A toy car's radar mast needs something to stand on beneath the deck. The mast is a 2 mm steel rod turning at 81 rpm, and a child may press down on it with 40 N.

Datum: the deck's underside, at the middle of the car's length, in the mast's plane.

- Mast: 2 mm from the datum along the car, its foot 3.3 mm down. A sleeve 4.6 mm across and 3 mm long sits flush with the foot and must turn freely.
- Supports: two cross members, each 3 mm thick, centred 41.2 mm either way along the car. Each has a notch 3 mm wide and 3 mm deep, open at the top. The deck covers them afterwards.
- Axles: 2 mm rods crossing 36.5 mm either way, centres 9.5 mm down.
- Floor: 24 mm down; keep 5 mm clear.
- Fitted by hand, possibly the wrong way round. 20,000 a year.

This is a beam with a point load near the middle: 40 x 82.4 / 4 = 824 N mm. Standing on edge, 3 mm plywood fits the notches and needs only a laser cut.

The mast's notch takes 3.3 mm off the top. A straight beam 6.8 mm deep would keep 3.5 mm there and see 135 MPa, far beyond plywood. So the middle hangs down to 11 mm, leaving 7.7 mm: 824 / (3 x 7.7² / 6) = 28 MPa. Beyond 12 mm from the centre it tapers back to 6.8 mm, which passes 1.7 mm above the axles.

The notch is 12 mm long and the outline symmetrical, so the off-centre sleeve has room whichever way the piece is laid. Its inner corners have a 1 mm radius to spread the stress.

Tongues 3 mm deep drop into the cross members, and the deck holds them down.

The part in build123d (millimetres):

```python
"""Mast bearer. It hangs from y = 0, the deck's underside, with x along the car and the mast's plane at z = 1.5. Its tongues lie in the cross members, shut in by the deck, and the mast stands in its notch"""

from build123d import *

PLY = 3
LEAD_IN = 0.4  # chamfer on the lower end corners, which enter between the cross members
END_PLAY = 0.3  # between the mast's sleeve and the deck
DECK_Z = 27  # top face
BEAM_H = 6.8  # the bearer's depth over the axles, out to the cross members
CROSS_X = 41.2  # one at each end
BEARER_H, BEARER_BELLY_L, BEARER_TAPER_L = 11, 24, 18  # the mast stands on this beam under the deck
BEARER_NOTCH_L = 12  # room for the mast's sleeve, whichever way round the bearer lies
SLEEVE_L = 3
MAST_FOOT = DECK_Z - PLY - END_PLAY - SLEEVE_L  # it stands on the bearer, and its sleeve under the deck stops it lifting
BELOW = (Align.CENTER, Align.MAX)


def corners(sketch, *points):
    """The corners of a sketch that lie nearest to the given points."""
    return [sketch.vertices().sort_by_distance((x, y, 0))[0] for x, y in points]


shoulder, tip, belly = CROSS_X - PLY / 2, CROSS_X + PLY / 2, BEARER_BELLY_L / 2
end = [(belly, -BEARER_H), (belly + BEARER_TAPER_L, -BEAM_H), (shoulder, -BEAM_H), (shoulder, -PLY), (tip, -PLY), (tip, 0)]
floor = MAST_FOOT - DECK_Z + PLY
with BuildPart() as bearer:
    with BuildSketch() as outline:
        Polygon(*end, *[(-x, y) for x, y in end[::-1]], align=None)
        Rectangle(BEARER_NOTCH_L, -floor, align=BELOW, mode=Mode.SUBTRACT)
        fillet(corners(outline, (-BEARER_NOTCH_L / 2, floor), (BEARER_NOTCH_L / 2, floor)), 1)
        chamfer(corners(outline, (-shoulder, -BEAM_H), (shoulder, -BEAM_H)), LEAD_IN)
    extrude(amount=PLY)

result = bearer.part
```
